Case for the electronics behind a servo motor. Datum: shaft axis and motor's rear face; x to the right seen from the shaft's end, y up, z rearward, mm.

- Motor: pilot 49.94 × 3.5; four M4 on radius 29 at 45°; leads pass at y 30, 18 × 9.
- Terminal box: same face, M3 at (±20.5, 50); terminals 32 × 14 at y 53.
- Supply board: face at z 10; M3 at (±24, −32.5), (−32, 43), (32, 59.5). Its rectifier, at (26, 36), z 6.4, needs cooling.
- Interface plate: 66 × 2.66, top at y 78, centre z 39; M2.5 at 29 fore and aft; 44 square board below, notched 6.6 × 3.5 in the middle of its +x side.
- Heat sink: 84 × 120, y −42 to 78, face at z 78; M4 4.4 in from its edges; peg 3.1 × 4.5 at (0, 70.5); 1 mm collars round its screws bear on the case and earth the sink.

Foam gaskets, 1.5 squeezed to 1. IP55, 325 V inside, earth passes through. One side slide. Yearly: 3,000.

With one slide allowed, I draw the core to the rear, where the heat sink closes the case, and spend the slide on the interface plate's recess in the top. The front windows open along the core's direction. A380 die-casts this in one piece and conducts heat and earth.

Side walls are 3 mm, drafted 1.1°, and the front is 2.5. The top is 5.5, because the recess takes up to 3.6 of it; 1.9 mm remains at the rear edge. A rib under the top gives the plate's screws their thread and takes the heat sink's peg.

On the front face, lands stand 1 mm proud. Motor and terminal box bear on them metal to metal, which limits the gasket's squeeze and carries the earth, so they are milled and left bare. The rear rim is milled and left bare at its four corners too, where the heat sink's collars bear. In the recess four 1 mm stops set the squeeze. A tongue in the opening fits the board's notch, so that the plate goes in one way only.

The board's bosses run into the nearest wall. A raised seat reaches to within 1 mm of the rectifier, for a soft thermal pad.

The model, in build123d:

```python
"""Housing. Here z runs forward, from the front face beside the lands, 1 mm behind the motor's rear face.

Constants named _Z count from the motor's mounting face, 75 mm ahead of its rear face; only SUPPLY_BOSS_Z counts from the housing's z = 0.
"""

import math
from build123d import *

def polar(radius, angle):
    return radius * math.cos(math.radians(angle)), radius * math.sin(math.radians(angle))


def slope(angle):
    return math.tan(math.radians(angle))


AXIS_HEIGHT = 42
GASKET_GAP = 1
BOARD_T, ROOT_R = 1.6, 0.8
PITCH = {2: 0.4, 2.5: 0.45, 3: 0.5, 4: 0.7, 5: 0.8, 16: 1.5}
CLEAR = {2: 2.4, 2.5: 2.9, 3: 3.4, 4: 4.5}
FLANGE_T = 8.5
PILOT_CHAMFER = 0.4
FRAME_Z = -FLANGE_T
FRAME_L = 9.5
SHEET = 0.5
SHEETS = 64
END_SHEETS = 3
CORE_L = SHEET * SHEETS
CORE_Z = FRAME_Z - FRAME_L - END_SHEETS * SHEET
SHIELD_Z = CORE_Z - CORE_L - END_SHEETS * SHEET
SHIELD_L = 22
NOSE_D = 50
HOUSING_HOLES = [polar(29, 45 + 90 * k) for k in range(4)]
LEAD_WINDOW, LEAD_WINDOW_Y, LEAD_WINDOW_R = (18, 9.2), 29.8, (1.5, 4)  # the phase leads pass with their plug on
MOTOR_END_Z = SHIELD_Z - SHIELD_L
HOUSING_W, HOUSING_H, HOUSING_R, HOUSING_DRAFT = 84, 120, 3, 1.1
HOUSING_Y = HOUSING_H / 2 - AXIS_HEIGHT  # its middle, above the axis
HOUSING_TOP = HOUSING_H - AXIS_HEIGHT
SINK_Z = -153
HOUSING_Z = MOTOR_END_Z - GASKET_GAP
HOUSING_L = HOUSING_Z - SINK_Z - GASKET_GAP
WALL, FRONT_WALL, TOP_WALL, HOUSING_EDGE_R = 3, 2.5, 5.5, 2
CORNER_IN, CORNER_BOSS_R, CORNER_THREAD = 4.4, 4.8, 8.5
CORNER_HOLES = [(sx * (HOUSING_W / 2 - CORNER_IN), HOUSING_Y + sy * (HOUSING_H / 2 - CORNER_IN)) for sx in (-1, 1) for sy in (-1, 1)]
TOP_RIB = (8, 6)  # takes the module's screws
PEG_AT = (0, 70.5)
PEG_HOLE = (3.2, 4.5)
MOTOR_LAND_D, BOX_LAND, BOX_WINDOW, BOX_WINDOW_Y = 65.6, (45.8, 21), (33.6, 17), 53.3
BOX_HOLES = [(-20.5, 50), (20.5, 50)]
SUPPLY_Z, SUPPLY_BOSS_D = -85 - BOARD_T, 7
SUPPLY_HOLES = [(-24, -32.5), (24, -32.5), (-32, 43), (32, 59.5)]
BRIDGE_AT, BRIDGE_BODY, BRIDGE_PAD = (26.2, 36), (18.5, 22, 3.6), (14, 18)
MODULE_Z, MODULE_D, MODULE_T, MODULE_PLAY = -114, 66, 2.66, 0.4
MODULE_OPENING = (46.6, 46.6)
MODULE_OPENING_R = 9
MODULE_KEY_W = 5
MODULE_KEY_AT = 19.3
MODULE_STOP_R, MODULE_STOP_D = 29, 5  # the plate bears on four stops, two of which take its screws; their countersinks earth it
MODULE_HOLES = [(-MODULE_STOP_R, 0), (MODULE_STOP_R, 0)]


def turned(*points):
    """A ring or disc about z from its half section: (radius, z), or (radius, z, corner radius)."""
    with BuildPart() as ring:
        with BuildSketch(Plane.XZ) as section:
            with BuildLine():
                Polyline(*[p[:2] for p in points], close=True)
            make_face()
            for r, z, *corner in points:
                if corner:
                    fillet(section.vertices().sort_by_distance((r, z, 0))[0], corner[0])
        revolve(axis=Axis.Z)
    return ring.part


def drill_depth(size, depth):
    """The tap drill runs a pitch and a half past the thread."""
    return depth + 1.5 * PITCH[size]


def tapped(size, depth):
    """A blind thread below z = 0, with the tap drill's hole and point."""
    core, deep = (size - PITCH[size]) / 2, drill_depth(size, depth)
    return turned((0, 0), (size / 2, 0), (size / 2, -depth), (core, -depth), (core, -deep), (0, -deep - core * slope(31)))


def drilled(d, depth):
    """A blind hole below z = 0, with the drill's point."""
    return turned((0, 0), (d / 2, 0), (d / 2, -depth), (0, -depth - d / 2 * slope(31)))


def lead_window(longer=0):
    with BuildSketch() as window:
        with Locations((0, LEAD_WINDOW_Y - longer / 2)):
            Rectangle(LEAD_WINDOW[0], LEAD_WINDOW[1] + longer)
        for corners, radius in zip(window.vertices().group_by(Axis.Y), LEAD_WINDOW_R):
            fillet([window.vertices().sort_by_distance(corner)[0] for corner in corners], radius)
    return window.sketch


MODULE_FLOOR = HOUSING_TOP - MODULE_T - GASKET_GAP
MODULE_PLANE = Plane((0, MODULE_FLOOR, MODULE_Z - HOUSING_Z), (0, 0, 1), (0, 1, 0))
MODULE_SHAFT = 10  # the opening runs this deep, through wall and rib
SUPPLY_BOSS_Z = SUPPLY_Z + BOARD_T - HOUSING_Z
MODULE_THREAD, BOARD_THREAD = 6.1, 5.5


def housing_room():
    """The inside, drafted from the rear rim to the front wall."""
    rim = Plane.XY.offset(-HOUSING_L)
    with BuildPart() as room:
        with BuildSketch(rim) as section:
            with Locations((0, HOUSING_Y - (TOP_WALL - WALL) / 2)):
                Rectangle(HOUSING_W - 2 * WALL, HOUSING_H - WALL - TOP_WALL)
            with Locations(*CORNER_HOLES):
                Circle(CORNER_BOSS_R, mode=Mode.SUBTRACT)
            with Locations((0, HOUSING_TOP - TOP_WALL)):
                RectangleRounded(TOP_RIB[0], 2 * TOP_RIB[1], 2, mode=Mode.SUBTRACT)
            fillet(section.vertices().filter_by(lambda v: abs(v.X) > HOUSING_W / 4 or v.Y > HOUSING_TOP - TOP_WALL - 0.1), 2.5)
        extrude(amount=HOUSING_L - FRONT_WALL)
        draft(room.faces().filter_by(Plane.XY, reverse=True), rim, HOUSING_DRAFT)
        fillet(room.faces().sort_by(Axis.Z)[-1].edges(), ROOT_R)
    return room.part


def housing_windows():
    """Through the front wall: one for the terminals, and one for the phase leads that opens into the bore."""
    with BuildPart() as windows:
        with BuildSketch(Plane.XY.offset(GASKET_GAP + 0.5)):
            with Locations((0, BOX_WINDOW_Y)):
                RectangleRounded(*BOX_WINDOW, 1.5)
            add(lead_window(longer=5))
        extrude(amount=-FRONT_WALL - GASKET_GAP - 1, taper=-3)
    return windows.part


def module_recess(height=5):
    """The room of the module's plate, less its stops, and the opening under it."""
    with BuildPart() as recess:
        with BuildSketch(MODULE_PLANE):
            Circle((MODULE_D + MODULE_PLAY) / 2)
        extrude(amount=height, taper=-3)
        with BuildSketch(MODULE_PLANE):
            with PolarLocations(MODULE_STOP_R, 4):
                Circle(MODULE_STOP_D / 2)
        extrude(amount=GASKET_GAP, taper=3, mode=Mode.SUBTRACT)
        with BuildSketch(MODULE_PLANE):
            RectangleRounded(*MODULE_OPENING, MODULE_OPENING_R)
            with Locations((0, MODULE_KEY_AT)):
                RectangleRounded(MODULE_KEY_W, 10, 1.5, align=(Align.CENTER, Align.MIN), mode=Mode.SUBTRACT)
        extrude(amount=-MODULE_SHAFT, taper=2)
    return recess.part


def housing_body():
    """The housing without its drilled holes and bore; z = 0 is its front face."""
    with BuildPart() as housing:
        with BuildSketch(Plane.XY.offset(-HOUSING_L)):
            with Locations((0, HOUSING_Y)):
                RectangleRounded(HOUSING_W, HOUSING_H, HOUSING_R + 1)
        extrude(amount=HOUSING_L, taper=HOUSING_DRAFT)
        fillet(housing.faces().sort_by(Axis.Z)[-1].edges(), HOUSING_EDGE_R)
        add(housing_room(), mode=Mode.SUBTRACT)
        extrude(housing_lands(), amount=GASKET_GAP)
        with BuildSketch(Plane.XY.offset(-FRONT_WALL + 0.5)):  # bosses for the supply board, run into the nearest wall
            for x, y in SUPPLY_HOLES:
                with Locations((x, y)):
                    Circle(SUPPLY_BOSS_D / 2 + 0.3)
                with Locations((x, y - 4) if y < 0 else (x + math.copysign(4, x), y)):
                    Rectangle(*((3, 6) if y < 0 else (6, 3)))
        extrude(amount=SUPPLY_BOSS_Z + FRONT_WALL - 0.5, taper=2.5)
        with BuildSketch(Plane.XY.offset(-FRONT_WALL + 0.5)):  # the rectifier's seat
            with Locations(BRIDGE_AT):
                RectangleRounded(BRIDGE_PAD[0] + 1, BRIDGE_PAD[1] + 1, 1.5)
        extrude(amount=SUPPLY_BOSS_Z + BRIDGE_BODY[2] + GASKET_GAP + FRONT_WALL - 0.5, taper=5)
        add(housing_windows(), mode=Mode.SUBTRACT)
        add(module_recess(), mode=Mode.SUBTRACT)
    return housing.part


def housing_lands():
    """Raised lands inside the front gasket, where motor and terminal box bear with their machined, bare faces and pass the earth on."""
    with BuildSketch() as lands:
        Circle(MOTOR_LAND_D / 2)
        with Locations((0, BOX_WINDOW_Y)):
            RectangleRounded(*BOX_LAND, 2)
    return lands.sketch


m4, m3, m25 = tapped(4, CORNER_THREAD), tapped(3, BOARD_THREAD), tapped(2.5, MODULE_THREAD)
with BuildPart() as housing:
    add(housing_body())
    add(turned((0, GASKET_GAP), (NOSE_D / 2 + PILOT_CHAMFER, GASKET_GAP), (NOSE_D / 2, GASKET_GAP - PILOT_CHAMFER), (NOSE_D / 2, -FRONT_WALL), (0, -FRONT_WALL)), mode=Mode.SUBTRACT)
    for size, holes in ((4, HOUSING_HOLES), (3, BOX_HOLES)):
        with Locations(*[(x, y, GASKET_GAP) for x, y in holes]):
            Hole(CLEAR[size] / 2, FRONT_WALL + GASKET_GAP)
    with Locations(*[Location((x, y, -HOUSING_L), (180, 0, 0)) for x, y in CORNER_HOLES]):
        add(m4, mode=Mode.SUBTRACT)
    add(Location((*PEG_AT, -HOUSING_L), (180, 0, 0)) * drilled(*PEG_HOLE), mode=Mode.SUBTRACT)
    with Locations(*[Location((x, y, SUPPLY_BOSS_Z), (180, 0, 0)) for x, y in SUPPLY_HOLES]):
        add(m3, mode=Mode.SUBTRACT)
    with Locations(*[MODULE_PLANE.location * Pos(x, y, GASKET_GAP) for x, y in MODULE_HOLES]):
        add(m25, mode=Mode.SUBTRACT)

result = housing.part
```
